- Props the overhanging edge of a cart's deck against the outer web of its main beam, at six places on each side.
- Datum: the web's outer face and the deck's underside.
- The deck reaches 44 out from the web; nothing may stand beyond its edge.
- At four of the six places a ledge 29 wide juts from the web, its top 232 below the deck. At the other two the web runs on down to 435.
- A weld bead runs along the corner between deck and web, and another along the corner between web and ledge.
- Worst load: a swinging coil knocks the deck's edge down with 10 kN.
- Indoor use, painted with the frame; 720 a year.

One shape should serve all six places, so the depth follows the ledge: 232 mm. Where there is no ledge, the foot simply ends on the web.

The top is 41 wide, 3 short of the deck's edge, which leaves a place for the weld. The outer edge drops straight for 120, then tapers to 29 at the foot, flush with the ledge.

A 10 kN knock at 44 mm gives 440 N m. The root is 212 high and 10 thick, so it sees about 6 MPa. The rib is far stronger than the deck plate it props; its height serves to spread the load down the web.

The inner top corner is cut by 10 to pass the deck's bead, and the inner bottom corner by 10 to pass the ledge's. Left square, the bottom corner would land on that bead, and the rib would not seat at the four places with a ledge. At 720 a year it is a laser-cut S355 flat that nests closely.

The part in CadQuery (millimetres):

```python
"""Side rib."""

import cadquery as cq

RAIL_H = 134
THIN, THICK = 10, 12  # plate thicknesses
DECK_H = 550
TOP = RAIL_H + DECK_H
UNDER = TOP - THIN
WHEEL_X, WHEEL_D = 750, 350
AXLE_Z = RAIL_H + WHEEL_D / 2
WEB_OFFSET = 100  # each web of a main beam, from the wheel's mid-plane
WEB_OUTSIDE = WHEEL_X + WEB_OFFSET + THICK / 2
SEAT = 121
FLANGE_W = 70
SHALLOW = UNDER - AXLE_Z - SEAT - THICK  # web depth over the wheels
BELLY_OUT = WHEEL_X + WEB_OFFSET + FLANGE_W / 2
RIB_TOP, RIB_FOOT, RIB_KNEE, SNIPE = 41, BELLY_OUT - WEB_OUTSIDE, 120, 10

rib = (
    cq.Workplane("XY")
    .polyline([(0, 0), (0, -SHALLOW), (RIB_FOOT, -SHALLOW), (RIB_TOP, -RIB_KNEE), (RIB_TOP, 0)])
    .close()
    .extrude(THIN / 2, both=True)
    .edges("|Z and <X")
    .chamfer(SNIPE)  # to pass the weld beads
)

result = rib
```
